This is the last intermediate shaft of a cart's reducer, and 80 are needed a year. With the outer face of its first bearing as datum, two 6205 ball bearings (25 mm bore, 15 mm wide) stand at 0 to 15 and 85 to 100 mm. A gear with a 32 mm bore, a 54 mm hub and a 10 mm keyway sits at 20 to 46 mm and brings in up to 168 N m, in both directions. The shaft must drive a gear of 67 teeth, module 2.5, whose rim lies at 48 to 80 mm, with 105 mm between the axes. It runs in oil.

A centre distance of 105 mm at module 2.5 means 84 teeth in all, so the shaft needs a pinion of 17. Its root is only 36 mm across, too small to bore for a separate shaft, so the teeth are cut in the shaft itself.

At the peak the tooth force is 168 N m/21.25 mm = 7.9 kN, and the root sees about 330 MPa over the 32 mm rim. That asks for case-hardened 16MnCr5. The pinion is 36 mm wide, 2 mm more than the rim on each side.

The gear's seat is 32.04 mm, and the pinion's end face is its shoulder. The press fit holds at least 350 N m. The 22 mm key alone would be overloaded, so it is only a safeguard. The shaft is turned between centres, hobbed and hardened, then its seats are ground.

The model, in build123d:

```python
"""Third shaft, along z; the outer face of its first bearing lies at z = 11."""

import math
from build123d import *

BEARING_FIT = 0.01
GEAR_PRESS = 0.04
PINION, BACKLASH = 17, 0.15
MODULE = {"first": 1.5, "second": 2, "output": 2.5}
PINION_Z = {"first": (58, 80), "second": (29, 55), "output": (57, 93)}
GEAR_HUB = {"first": (28, 46, 55, 78), "second": (32, 54, 31, 57), "output": (60, 90, 59, 91)}  # bore, outside, from, to
GEAR_KEY = {"first": (8, 7, 20, 4), "second": (10, 8, 22, 5), "output": (12, 8, 28, 5)}  # width, height, length, depth in the shaft
FLOOR_Z = 26
SPLIT_Z = 96
B6205 = (25, 52, 15)
SEAT_Z0 = FLOOR_Z - B6205[2]
SEAT_Z1 = SPLIT_Z + B6205[2]
UP = (Align.CENTER, Align.CENTER, Align.MIN)


def polar(r, degrees, about=(0, 0)):
    return about[0] + r * math.cos(math.radians(degrees)), about[1] + r * math.sin(math.radians(degrees))


def stepped(start, steps, edge=0.5, inside=False):
    """The (r, z) outline of a shaft or a bore from its steps (diameter, end), every outside corner chamfered."""
    way, points = (1 if inside else -1), []
    for k, (d, end) in enumerate(steps):
        r = d / 2
        drop = [way * (steps[j][0] - d) / 2 if 0 <= j < len(steps) else 2 * edge for j in (k - 1, k + 1)]
        first, last = (min(edge, max(v, 0)) if v > 0.2 else 0 for v in drop)
        points += [(r + way * first, start), (r, start + first), (r, end - last), (r + way * last, end)]
        start = end
    return [p for p, q in zip(points, [None, *points]) if q is None or math.dist(p, q) > 1e-6]


def half_section(outside, inside=None):
    """The face between two (r, z) outlines that run the same way, to be revolved about z."""
    inside = inside or [(0, outside[0][1]), (0, outside[-1][1])]
    with BuildSketch(Plane.XZ) as section:
        with BuildLine():
            Polyline(*outside, *inside[::-1], close=True)
        make_face()
    return section.sketch


def centred(outline, d):
    """The inside of a shaft with 60 degree centre holes, d across."""
    (_, start), (_, end), depth = outline[0], outline[-1], d / 2 / math.tan(math.radians(30))
    return [(d / 2, start), (0, start + depth), (0, end - depth), (d / 2, end)]


def key_slot(key, d, z, side=1):
    """The seat of a parallel key in a shaft along z, on its +x or -x side."""
    width, _, length, depth = key
    with BuildSketch(Plane((side * (d / 2 - depth), 0, z), x_dir=(0, 0, 1), z_dir=(side, 0, 0))) as slot:
        SlotOverall(length, width)
    return slot.sketch


def gear_outline(module, teeth, z):
    """Involute teeth of 20 degrees with rounded roots, the first on +x."""
    pitch, pressure = module * teeth / 2, math.radians(20)
    base, tip, root = pitch * math.cos(pressure), pitch + module, pitch - 1.25 * module
    start = max(base, root + 0.35 * module)
    involute = lambda r: math.tan(math.acos(base / r)) - math.acos(base / r)
    half = lambda r: math.degrees((math.pi * module / 2 - BACKLASH) / (2 * pitch) + involute(pitch) - involute(r))
    radii = [start + (tip - start) * (k / 4) ** 1.5 for k in range(5)]
    foot = min(half(start) + math.degrees(0.36 * module / root), 0.97 * 180 / teeth)
    fillet_of_root = [(root + (start - root) * (k / 3) ** 2, half(start) + (foot - half(start)) * (1 - k / 3) ** 1.6) for k in range(3)]
    flank = fillet_of_root + [(r, half(r)) for r in radii]
    with BuildSketch(Plane.XY.offset(z)) as outline:
        with BuildLine():
            edges = []
            for k in range(teeth):
                at = lambda r, angle: Vector(polar(r, 360 * k / teeth + angle))
                for side in (-1, 1):
                    points = [at(r, side * angle) for r, angle in flank]
                    edges += [Edge.make_spline(points[:4]), Edge.make_spline(points[3:])]
                edges += [Edge.make_three_point_arc(at(tip, -half(tip)), at(tip, 0), at(tip, half(tip))),
                          Edge.make_line(at(root, foot), at(root, 360 / teeth - foot))]
            add(edges)
        make_face()
    return outline.sketch


def tip_d(stage, teeth=PINION):
    return MODULE[stage] * (teeth + 2)


def cut_teeth(stage, teeth, start, end):
    """What the hob takes from a blank."""
    with BuildPart() as gaps:
        with Locations((0, 0, start)):
            Cylinder(tip_d(stage, teeth) / 2 + 1, end - start, align=UP)
        extrude(gear_outline(MODULE[stage], teeth, start), end - start, dir=(0, 0, 1), mode=Mode.SUBTRACT)
    return gaps.part


def key_z(stage):
    return sum(GEAR_HUB[stage][2:]) / 2


def pinion_shaft(stage, start, before, after):
    """The outline of a shaft with its pinion's blank between the steps before and after it."""
    outline = stepped(start, [*before, (tip_d(stage), PINION_Z[stage][1]), *after])
    low, high = PINION_Z[stage]
    blank = [(tip_d(stage) / 2, low), (tip_d(stage) / 2, high)]
    first = next(k for k, (r, z) in enumerate(outline) if z >= low and r > before[-1][0] / 2 + 0.1)
    return outline[:first] + blank + outline[first + 4:]


JOURNAL = B6205[0] + BEARING_FIT
PINION_CENTRE = 4
THIRD_SHAFT = pinion_shaft("output", SEAT_Z0, [(JOURNAL, FLOOR_Z), (GEAR_HUB["second"][0] + GEAR_PRESS, PINION_Z["output"][0])],
                           [(GEAR_HUB["second"][0], SPLIT_Z), (JOURNAL, SEAT_Z1)])

with BuildPart() as shaft:
    revolve(half_section(THIRD_SHAFT, centred(THIRD_SHAFT, PINION_CENTRE)), Axis.Z)
    add(cut_teeth("output", PINION, *PINION_Z["output"]), mode=Mode.SUBTRACT)
    extrude(key_slot(GEAR_KEY["second"], GEAR_HUB["second"][0], key_z("second")), GEAR_KEY["second"][1], mode=Mode.SUBTRACT)

result = shaft.part
```
